This part joins a 35 kg robot arm to a table and brings its cable in. Heights are from the table top.

- Table: four M10 threads on a 165 mm circle; two 8 mm dowels on the same circle, opposite each other and midway between threads, standing 5 mm high.
- Column above: its end face is at 38 mm, 110.8 mm across with an 88 mm bore, inside a trim ring of 117.5 mm. It has six M6 threads on a 99 mm circle, 14 mm deep, the first at 10° from an M10, and a hole for a 5 mm dowel at 40° on that circle.
- Cable: 9 mm, entering level from the side through a rubber bush for a 13 mm hole. Two clamp halves, each 10 × 26 × 17 mm high, lie on each other and grip its jacket, with two M4 × 40 screws 17 mm apart.
- Earth and screen each need an M4 screw inside.

The shoulder drive tips it with 140 N·m to hold the arm out level and with 333 N·m at peak; the base drive twists it with 333 N·m at peak. Indoor use, occasional splashes. 150 a year.

All the main surfaces are round, so it is turned from a slice of C45 bar and drilled from both faces, and from the side for the cable. It weighs about 3.8 kg, but no joint has to lift it, and steel gives good M4 threads in a thin floor. C45 rusts where it is splashed, so it is painted. The underside, the column's seat, the spigot, holes and threads are masked, and so is the floor under the earth and screen rings, which must touch bare steel.

The flange is 192 mm across and 12 mm thick. The M10 heads are sunk 6 mm and stay clear of the 124 mm collar. Even if one screw took the shoulder drive's whole peak over the circle, it would see 333 / 0.165 = 2.0 kN, which is little for an M10.

The collar rises to 38 mm, and a 3 mm spigot centres the column's bore with 0.02 mm a side. The M6 screws come from below, their heads sunk 10 mm, so none shows.

An 82 mm room takes the cable. Its floor is 8 mm thick, and with 17 mm clamp halves that puts the cable at 25 mm. The inlet is at 160°, midway between two M6 screws at 130° and 190°.

CAD program (OpenSCAD, mm):

```openscad
/* Foot. */

$fn = 96;

eps = 0.05;

FIT = 0.02;
PRESS = 0.01;  // on the diameter, round a dowel
CLEAR = [[6, 6.6], [10, 11]];
CAP_HEAD = [[6, 10], [10, 16]];  // ISO 4762
DOWEL_IN = 7;
FOOT_D = 192;
FOOT_T = 12;
FOOT_PCD = 165;
FOOT_SCREW = 10;
FOOT_SINK = 6;
FOOT_DOWEL = 8;
COLLAR_D = 124;
COLLAR_H = 38;
FOOT_ROOM = 82;
FOOT_FLOOR = 8;
FOOT_SPIGOT = 3;
COLUMN_BORE = 88;
COLUMN_PCD = 99;
COLUMN_SCREW = 6;
COLUMN_SINK = 10;
INLET_ANGLE = 160;
INLET_Z = 25;
INLET_D = 13;
EARTH_AT = [10, -22];
SCREEN_AT = [22, 10];
COLUMN_DOWEL_AT = 40;
RELIEF_R = 32;
RELIEF_PITCH = 17;

spigot = COLUMN_BORE / 2 - FIT;
top = COLLAR_H + FOOT_SPIGOT;

function spaced(count, first = 0) = [for (k = [0 : count - 1]) first + 360 * k / count];

function arc(centre, r, from, to, steps = 16) =
    [for (k = [0 : steps])
        let (a = from + (to - from) * k / steps)
        centre + r * [cos(a), sin(a)]];

module on_circle(pcd, angles, z, up = true) {
    for (a = angles)
        rotate([0, 0, a])
            translate([pcd / 2, 0, z])
                rotate([up ? 0 : 180, 0, 0])
                    children();
}

// Each hole has its mouth at the origin, with z pointing out of it.
module drilled(d, depth) {
    translate([0, 0, -depth - eps])
        cylinder(d = d, h = depth + 2 * eps);
}

module screw_hole(screw, depth, sink) {
    drilled(lookup(screw, CLEAR), depth);
    translate([0, 0, -sink])
        cylinder(d = lookup(screw, CAP_HEAD) + 1, h = sink + eps);
}

module reamed(d, depth) {
    drill = round(d * 10) / 10 - 0.1;
    run_out = 1;
    drill_depth = depth + run_out;
    rotate_extrude()
        polygon([
            [0, eps], [d / 2, eps], [d / 2, -depth],
            [drill / 2, -depth], [drill / 2, -drill_depth],
            [0, -drill_depth - 0.3 * drill]
        ]);
}

module body() {
    rotate_extrude($fn = 384)
        polygon(concat(
            [[0, 0], [FOOT_D / 2 - 0.5, 0], [FOOT_D / 2, 0.5]],
            arc([FOOT_D / 2 - 3, FOOT_T - 3], 3, 0, 90),
            arc([COLLAR_D / 2 + 5, FOOT_T + 5], 5, 270, 180),
            arc([COLLAR_D / 2 - 3, COLLAR_H - 3], 3, 0, 90),
            [[spigot, COLLAR_H],
             [spigot, top - 0.5], [spigot - 0.5, top],
             [FOOT_ROOM / 2 + 0.5, top], [FOOT_ROOM / 2, top - 0.5],
             [FOOT_ROOM / 2, FOOT_FLOOR], [0, FOOT_FLOOR]]
        ));
}

module foot_holes() {
    on_circle(FOOT_PCD, spaced(4), FOOT_T)
        screw_hole(FOOT_SCREW, FOOT_T, FOOT_SINK);
    on_circle(COLUMN_PCD, spaced(6, 10), 0, up = false)
        screw_hole(COLUMN_SCREW, COLLAR_H, COLUMN_SINK);

    on_circle(FOOT_PCD, spaced(2, 45), 0, up = false)
        reamed(FOOT_DOWEL, 6);
    on_circle(COLUMN_PCD, [COLUMN_DOWEL_AT], COLLAR_H)
        reamed(5 - PRESS, DOWEL_IN);

    // M4 threads through the floor
    for (at = [EARTH_AT, SCREEN_AT])
        translate([at[0], at[1], FOOT_FLOOR])
            drilled(4, FOOT_FLOOR);
    rotate([0, 0, INLET_ANGLE])
        for (side = [1, -1])
            translate([RELIEF_R, side * RELIEF_PITCH / 2, FOOT_FLOOR])
                drilled(4, FOOT_FLOOR);

    // cable inlet
    on_circle(COLLAR_D, [INLET_ANGLE], INLET_Z)
        rotate([0, 90, 0])
            drilled(INLET_D, (COLLAR_D - FOOT_ROOM) / 2 + 1);
}

difference() {
    body();
    foot_holes();
}
```
